- The nose piece of a toy quadcopter. It fills a notch between upper and lower shell, holds two lamps and gives the craft its face. No air has to pass.
- Datum: x from the centre plane, y rearward from the front corner of the upper shell's outline before rounding, z up from the seam. Sizes in mm.
- Notch: 46.2 wide at the top and 47 at the seam, z 0 to 7.9, back to y 14.
- Upper shell edge runs through (0, 0), (±13.5, 1.4), (±24, 12.6). Its wall is 1 thick, and behind it the space above the notch is free to z 9.5 within x ±10, and to about z 9 at the notch's sides. The lower rim runs through (0, 3.2), (±12.9, 4.5), (±24, 12.6).
- Two tabs of the lower shell stand at x ±5, from y 5.3 back, 2 high.
- Lamps: 3 across with a 3.8 flange, pointing forward at x ±19, z 3.9. Flange fronts at y 11.7. They go in from behind.
- The nose takes the first knock in a 1 m drop.
- It goes in from above before the upper shell closes. 500,000 a year.

The face has to lean and wrap round the nose, so I mould it in ABS as a bent wall 1.8 mm thick that follows both shell edges.

It needs no screws. The shells trap it, the lower tabs stand behind it, and a tongue 16 mm wide rises 0.8 mm behind the upper shell's brim.

The honeycomb is only for looks. Its 52 cells are blind and 0.7 mm deep at their middles, or 0.4 mm where the nose is rounded at the centre. Their floors stand upright in a leaning wall, which leaves about 0.85 mm at their upper edges for knocks. The outermost cells lie where the nose bends back, and leave only about 0.65 mm at their inner corners. All cells point straight forward, so the mould opens along them without slides.

Raised frames, 1.2 mm proud, surround the lamps, with a recess inside each. Behind them, short sleeves have a 3.06 mm hole for the lamp and a 4 mm seat for its flange. The seat sets the lamp's depth, and a drop of glue holds it.

The model, in build123d:

```python
"""Grille. The brief's datum lies at x = 0, y = -59.2, z = 36 here; the axes point the same way."""

import math
from build123d import *

DRAFT = 1.0
PIN_DRAFT = 0.6
CUT = Mode.SUBTRACT
SEAM_Z = 36
BRIM_Z = 43.9
GRILLE_HALF, GRILLE_WALL, GRILLE_BACK, GRILLE_TONGUE_Y = 23, 1.8, -45.4, -55.6
GRILLE_TOP_PLAN = [(0, -58.7, 60), (13.3, -57.3, 4), (23.8, -46.3, 2.5), (23.8, -36, 2.5)]
GRILLE_FOOT_PLAN = [(0, -56.4, 60), (13, -55.1, 4), (23.8, -46.3, 2.5), (23.8, -36, 2.5)]
CELL_W, CELL_H, CELL_DEPTH, CELL_PITCH, CELL_ROW, CELL_COLUMNS = 2.5, 1.05, 0.7, 2.25, 1.6, 13
LAMP_X, LAMP_Y, LAMP_Z, LAMP_D = 19, -46.5, 39.9, 3
LAMP_BEZEL = [(15, 39.3, 0.5), (16.9, 36.3, 0.5), (21, 36.3, 0.5), (22.7, 37.9, 0.5), (22.1, 43.6, 0.5), (18.4, 43.6, 0.5)]
LAMP_BEZEL_H, LAMP_RECESS = 1.2, 0.7


def slope(degrees):
    return math.tan(math.radians(degrees))


def whole(half):
    """A symmetric plan from its left half."""
    return [*half, *((-x, y, r) for x, y, r in reversed(half) if x)]


def oblong(x0, x1, y0, y1, r=0):
    return [(x0, y0, r), (x1, y0, r), (x1, y1, r), (x0, y1, r)]


def outline_edges(corners, z=0, inset=0):
    """Lines and arcs round corners (x, y, radius), moved in by inset."""
    points = [Vector(c[0], c[1], z) for c in corners]
    if sum(a.cross(b).Z for a, b in zip(points, points[1:] + points[:1])) < 0:
        return outline_edges(corners[::-1], z, inset)
    turns = []
    for k, (point, corner) in enumerate(zip(points, corners)):
        come, go = (point - points[k - 1]).normalized(), (points[(k + 1) % len(points)] - point).normalized()
        half = math.atan2(come.cross(go).Z, come.dot(go)) / 2
        inward = Vector(0, 0, 1).cross(come + go).normalized()
        point += inward * (inset / math.cos(half))
        radius = max(corner[2] - math.copysign(1, half) * inset, 0.2) if corner[2:] and corner[2] else 0
        run = radius * abs(math.tan(half))
        turns.append((point - come * run, point + inward * math.copysign(radius / math.cos(half) - radius, half), point + go * run))
    edges = []
    for (start, middle, end), following in zip(turns, turns[1:] + turns[:1]):
        if (end - start).length > 1e-6:
            edges.append(Edge.make_three_point_arc(start, middle, end))
        if (following[0] - end).length > 1e-6:
            edges.append(Edge.make_line(end, following[0]))
    return edges


def outline(corners, z=0, inset=0, plane=Plane.XY):
    return plane.location * Face(Wire(outline_edges(corners, z, inset)))


class Pad(BasePartObject):
    """An outline extruded from z0 to z1, narrowing by its draft on the way."""

    def __init__(self, corners, z0, z1, draft=DRAFT, inset=0, plane=Plane.XY, mode=Mode.ADD):
        face, rise = outline(corners, 0, inset), Vector(0, 0, abs(z1 - z0))
        solid = Solid.extrude_taper(face, rise, draft) if draft else Solid.extrude(face, rise)
        super().__init__((solid if z1 > z0 else solid.mirror(Plane.XY)).moved(plane.offset(z0).location), mode=mode)


class Boss(BasePartObject):
    """A round boss or core pin of diameter d at z0, narrowing by its draft toward z1, where it may have a lead-in chamfer."""

    def __init__(self, d, z0, z1, draft=PIN_DRAFT, plane=Plane.XY, mode=Mode.ADD, lead=0):
        base, height = plane.offset(z0), abs(z1 - z0)
        base = base if z1 > z0 else base.reverse()
        solid = Solid.make_cone(d / 2, d / 2 - height * slope(draft), height, base) if draft else Solid.make_cylinder(d / 2, height, base)
        if lead:
            solid = solid.chamfer(lead, None, solid.edges().sort_by(Axis(base.origin, base.z_dir))[-1:])
        super().__init__(solid, mode=mode)


class Blend(BasePartObject):
    """A straight loft through outlines with the same number of corners, each given as (corners, z) or (corners, z, inset)."""

    def __init__(self, *levels, mode=Mode.ADD):
        rings = [outline_edges(*level) for level in levels]
        faces = [Face(Wire(rings[0])), Face(Wire(rings[-1]))]
        for low, high in (edges for rings_met in zip(rings, rings[1:]) for edges in zip(*rings_met)):
            flat = low.geom_type == GeomType.LINE and (low % 0).cross(high % 0).length < 1e-9
            faces.append(Face(Wire.make_polygon([low @ 0, low @ 1, high @ 1, high @ 0])) if flat else Face.make_surface_from_curves(low, high))
        super().__init__(Solid(Shell(faces)), mode=mode)


def grille_skin(inset=0, z0=SEAM_Z, z1=BRIM_Z - 0.05):
    with BuildPart() as skin:
        Blend((whole(GRILLE_FOOT_PLAN), z0, inset), (whole(GRILLE_TOP_PLAN), z1, inset))
    return skin.part


def grille_front(x, z):
    """How far forward the grille's face lies."""
    share = (z - SEAM_Z) / (BRIM_Z - SEAM_Z)
    plan = [Vector(*foot[:2]) * (1 - share) + Vector(*top[:2]) * share for foot, top in zip(GRILLE_FOOT_PLAN, GRILLE_TOP_PLAN)]
    return min(-a.Y - (b.Y - a.Y) * (abs(x) - a.X) / (b.X - a.X) for a, b in zip(plan, plan[1:3]))


LAMPS = [(x, 0, LAMP_Z) for x in (LAMP_X, -LAMP_X)]


def lamp_seats(mode=CUT):
    with Locations(*LAMPS):
        Boss(LAMP_D + 1.1, 44, 1 - LAMP_Y, DRAFT, Plane.XZ, mode)


face, middle = Plane.XZ, (SEAM_Z + BRIM_Z) / 2  # on this plane z counts forward
cell = [(-CELL_W / 2, 0), (-CELL_W / 4, -CELL_H / 2), (CELL_W / 4, -CELL_H / 2), (CELL_W / 2, 0), (CELL_W / 4, CELL_H / 2), (-CELL_W / 4, CELL_H / 2)]
cells = [((k - CELL_COLUMNS // 2) * CELL_PITCH, middle + (row - 1.75 + k % 2 / 2) * CELL_ROW) for k in range(CELL_COLUMNS) for row in range(4)]
bezels = [[(side * x, z, r) for x, z, r in LAMP_BEZEL] for side in (1, -1)]
with BuildPart() as sockets:
    with Locations(*LAMPS):
        Boss(LAMP_D + 2.1, 55, -LAMP_Y + 1, DRAFT, face)
    add(grille_skin(GRILLE_WALL / 2), mode=Mode.INTERSECT)
with BuildPart() as rims:
    for bezel in bezels:
        Pad(bezel, -GRILLE_BACK, 58, DRAFT, -0.1, face)
    add(grille_skin(-LAMP_BEZEL_H), mode=Mode.INTERSECT)
with BuildPart() as recesses:
    for bezel in bezels:
        Pad(bezel, 58, 45, DRAFT, 1, face)
    add(grille_skin(LAMP_RECESS - LAMP_BEZEL_H), mode=CUT)
with BuildPart() as grille:
    add(grille_skin())
    Pad(oblong(-GRILLE_HALF, GRILLE_HALF, SEAM_Z - 1, BRIM_Z + 1), -GRILLE_BACK, 63, PIN_DRAFT, plane=face, mode=Mode.INTERSECT)
    add(rims.part)
    add(recesses.part, mode=CUT)
    add(grille_skin(GRILLE_WALL, SEAM_Z - 0.1, BRIM_Z + 0.05), mode=CUT)
    Pad(oblong(-8, 8, BRIM_Z - 1.4, BRIM_Z + 0.8), -GRILLE_TONGUE_Y, 1.2 - GRILLE_TONGUE_Y, 0, plane=face)  # a tongue behind the brim
    add(sockets.part)
    with Locations(*LAMPS):
        Boss(LAMP_D + 0.06, 45, 60, 0, face, CUT)
    lamp_seats()
    with Locations(*((x, CELL_DEPTH - grille_front(x, z), z) for x, z in cells)):
        Pad(cell, 0, 2.5, 0, plane=face, mode=CUT)

result = grille.part
```
